We need 6,000 braces a year, two per machine, to stiffen the legs that hold the front castors of a round cleaner tank with a 1.2 mm steel wall. With the tank's axis and the floor as datum, the leg's flat top lies at 103 mm height and the leg is only 11 mm deep; the tank's outside has a radius of 181 mm there, curves out to 190 mm at 137 mm height and then rises straight. The castor's stem is at 248 mm under a nut 18.5 mm across corners, and its wheel carries 280 N up to 28 mm from the stem in any direction.

When the wheel trails outward, its load acts 95 mm from the tank: 280 x 95 = 26,600 N·mm. Over the leg's own 11 mm depth that would pull and push on the thin wall with 2,400 N. A brace reaching 65 mm up the tank lowers this to about 410 N.

It is a channel laser-cut and folded from 2 mm DC01, which needs no tool of its own. Two cheeks, 24 mm apart between their middles, are cut to follow the leg's top and the tank's curve, so the welds have no wide gaps to fill. When the castor trails sideways it twists the leg by 280 x 28 = 7,800 N·mm, and a pair of cheeks resists that where one flat plate would bend over.

The back slopes down from the tank towards the leg and joins the cheeks. Its ends are cut square and stop up to 4.1 mm short of the tank and 2.4 mm above the leg, so only the cheeks are welded to them. Its foot stays 9 mm from the corners of the castor's nut.

CAD program (CadQuery, mm):

```python
"""Gusset, lying on its back: the origin is at the back's foot, x runs up the back and z in towards the tank."""

import cadquery as cq
from math import atan2, cos, hypot, sin, sqrt

TANK_R = 190
KNUCKLE = 70
TANK_LOW = 58
LOW_CROWN = 900
KNEE_Z = TANK_LOW + LOW_CROWN - sqrt((LOW_CROWN - KNUCKLE) ** 2 - (TANK_R - KNUCKLE) ** 2)
CASTOR_H = 100
LEG_T = 3
LEG_Z = CASTOR_H + LEG_T
GUSSET_T, GUSSET_W, GUSSET_FOOT, GUSSET_TOP = 2, 26, 225, 168


def knuckle_at(side, low=LEG_Z, high=KNEE_Z):
    """Three points (out, z) up the tank's lower knuckle, in a plane so far beside its axis."""
    return [(sqrt((TANK_R - KNUCKLE + sqrt(KNUCKLE**2 - (KNEE_Z - z) ** 2)) ** 2 - side**2), z) for z in (low, (low + high) / 2, high)]


GUSSET_BACK = (GUSSET_TOP - LEG_Z, knuckle_at(GUSSET_W / 2 - GUSSET_T)[2][0] - GUSSET_FOOT)
GUSSET_RISE, GUSSET_L, GUSSET_EDGE = atan2(*GUSSET_BACK), hypot(*GUSSET_BACK), 2 * GUSSET_T + 1


def strip(width, height, t, length):
    """Sheet bent to a channel along x; inside radius t."""
    inside = (
        cq.Workplane("XY", origin=(0, 0, t))
        .box(length, width - 2 * t, height - t, centered=(False, True, False))
        .edges("|X and <Z")
        .fillet(t)
    )
    return (
        cq.Workplane("XY")
        .box(length, width, height, centered=(False, True, False))
        .edges("|X and <Z")
        .fillet(2 * t)
        .cut(inside)
    )


def gusset_side():
    """A cheek that follows leg and tank; x runs up the gusset's back."""
    c, s = cos(GUSSET_RISE), sin(GUSSET_RISE)
    points = [(r - GUSSET_FOOT, z - LEG_Z) for r, z in knuckle_at(GUSSET_W / 2 - GUSSET_T)]
    arc = [(x * c + z * s, z * c - x * s) for x, z in points]
    return (
        cq.Workplane("XZ", origin=(0, 0, GUSSET_EDGE))
        .workplane(offset=GUSSET_W / 2 - GUSSET_T)
        .moveTo(*arc[0])
        .threePointArc(arc[1], arc[2])
        .lineTo(GUSSET_L, 0)
        .lineTo(0, 0)
        .close()
        .extrude(GUSSET_T)
    )


side = gusset_side()
gusset = strip(GUSSET_W, GUSSET_EDGE, GUSSET_T, GUSSET_L).union(side).union(side.mirror("XZ"))

result = gusset
```
